Four of these hold the lift-off cover of a pool robot on its tray; the owner opens them with a finger for every cleaning. Measured from the pivot pin's axis, out and up, in mm:
- Pin: stainless steel, 3 in diameter, level, between lugs of the tray. The gap is 56.9 at its narrowest.
- Cover: a ledge 16.5 up, its edge 2.5 out. On it runs a bead 44 long, with its crest 3.0 inward and 18.3 up.
- Finger recess in the cover: its back wall stands 8.7 inward at the ledge, and about 12 inward at 30 up.
- The rim's outer face is 5.3 out; stay within 1 of it.
- Load: the cover pulls up with as much as 55 N when the robot is lifted out full and tilted.
- Opening force at the upper edge: 20 N at most. Open, it must clear the cover's straight lift.
- Chlorinated water, sun; 200,000 a year.

The part snaps at every cleaning, so it is moulded in acetal, which springs back and runs well on a steel pin. Plain acetal chalks and cracks in the sun, so it must be a UV-stabilised copolymer. Chlorine attacks acetal too; how long the latch lasts in pool water is still to be tested.

A plate 56 mm wide and 2.7 mm thick fills the gap between the lugs. Behind it a hook 40 mm wide grips over the bead. Its underside slopes 27° down and inward, so an upward pull from the cover also draws the latch shut. At 55 N the bead presses square to this slope with 55 / cos 27° = 62 N, at 4.9 / cos 27° = 5.5 mm from the hook's root, which sees 62 × 5.5 / (40 × 2.3² / 6) = 10 MPa. To open, the tip has to spring about 0.6 mm past the bead; I expect 15 N at the finger, to be tested.

Two knuckles, each 6 mm wide and backed by a gusset, carry the pin at the ends, so side pins can core them from both sides. Their bores narrow to 3.2 mm. All outer edges but the lowest have a 1 mm bevel, and an arrow shows which way it opens.

The model, in build123d:

```python
"""Latch, shut. x runs along the pin, y points outward from the rim's face, and z up from the pool's floor; the pin's axis lies at y = PIVOT_Y, z = PIVOT_Z."""

import math
from build123d import *

LATCH_W = 56
PIVOT_Y = -5.3
PIVOT_Z = 62.5
KNUCKLE_R = 3.2
LATCH_PIN_D = 3
LATCH_FACE, LATCH_T = [(-2.2, 59.2), (-0.2, 68), (0.3, 76), (-1.3, 85), (-7, 93)], 2.7
LATCH_BEVEL = 1
KNUCKLE_W = 6
LATCH_DRAW = 28
BEAD, HOOK_W, HOOK_SLOPE, HOOK_TIP = (-8.3, 80.8), 40, 27, 2.8  # the tip springs 0.6 to pass the bead, with about 15 N at the finger


def tan(degrees):
    return math.tan(math.radians(degrees))


def polar(radius, degrees):
    return radius * math.cos(math.radians(degrees)), radius * math.sin(math.radians(degrees))


def post(radius, root, tip, draft=1.0):
    """A round boss or core pin along z, with that radius at its root, drafted toward its tip."""
    length = abs(tip - root)
    return Solid.make_cone(radius, radius - length * tan(draft), length, Plane((0, 0, root), z_dir=(0, 0, tip - root)))


def bore(diameter, start, end):
    return Solid.make_cylinder(diameter / 2, abs(end - start), Plane((0, 0, start), z_dir=(0, 0, end - start)))


def across(points, plane, half):
    """A prism of that outline, reaching half to each side of its plane."""
    with BuildPart() as prism:
        with BuildSketch(plane):
            Polygon(*points, align=None)
        extrude(amount=half, both=True)
    return prism.part


def latch_bore(diameter, start, end):
    return Pos(0, PIVOT_Y, PIVOT_Z) * Rot(0, 90, 0) * bore(diameter, start, end)


(top_y, top_z), half = LATCH_FACE[-1], LATCH_W / 2
tip = (BEAD[0] - HOOK_TIP, BEAD[1] - HOOK_TIP * tan(HOOK_SLOPE))
root = (-2, BEAD[1] + (-2 - BEAD[0]) * tan(HOOK_SLOPE))
with BuildPart() as latch:
    with BuildSketch(Plane.YZ.offset(-half)):
        with BuildLine():
            face = Spline(*LATCH_FACE)
            back = Spline(*[(y - LATCH_T, z) for y, z in LATCH_FACE[:-1]], (top_y - 0.75 * LATCH_T, top_z - 0.6 * LATCH_T))
            Line(face @ 0, back @ 0)
            Line(face @ 1, back @ 1)
        make_face()
    extrude(amount=LATCH_W)
    add(across([(-half, 50), (half, 50), (half, top_z - 8), (half - 9, top_z + 1), (9 - half, top_z + 1), (-half, top_z - 8)], Plane.XZ, 20), mode=Mode.INTERSECT)
    skin = latch.faces().filter_by(GeomType.PLANE, reverse=True).sort_by(Axis.Y)[-1]
    chamfer(skin.edges().sort_by(Axis.Z)[1:], LATCH_BEVEL)
    add(across([tip, root, (root[0] - 0.6, root[1] + 2.4), (tip[0] - 0.7, tip[1] + 1.6)], Plane.YZ, HOOK_W / 2))  # the hook clicks over the cover's bead, and load draws it shut
    with BuildSketch(Plane.YZ.offset(half - KNUCKLE_W), Plane.YZ.offset(-half)):  # knuckles, each with a gusset
        with Locations((PIVOT_Y, PIVOT_Z)):
            Circle(KNUCKLE_R)
            Polygon((0, 0), (3.5, 0), (3.5, 6.3), polar(KNUCKLE_R, 125), align=None)
    extrude(amount=KNUCKLE_W)
    add(latch_bore(LATCH_PIN_D + 0.4, KNUCKLE_W - half, half - KNUCKLE_W), mode=Mode.SUBTRACT)
    add([Pos(0, PIVOT_Y, PIVOT_Z) * Rot(0, 90, 0) * post(LATCH_PIN_D / 2 + 0.17, side * half, side * (half - KNUCKLE_W), 0.55) for side in (1, -1)], mode=Mode.SUBTRACT)
    with BuildSketch(Plane((0, *LATCH_FACE[1]), x_dir=(1, 0, 0), z_dir=(0, 1, -0.14))):  # an arrow shows which way it opens
        Polygon((-7, -2), (7, -2), (0, 3), align=None)
    extrude(amount=0.6, dir=(0, *polar(1, LATCH_DRAW)), both=True, mode=Mode.SUBTRACT)

result = latch.part
```
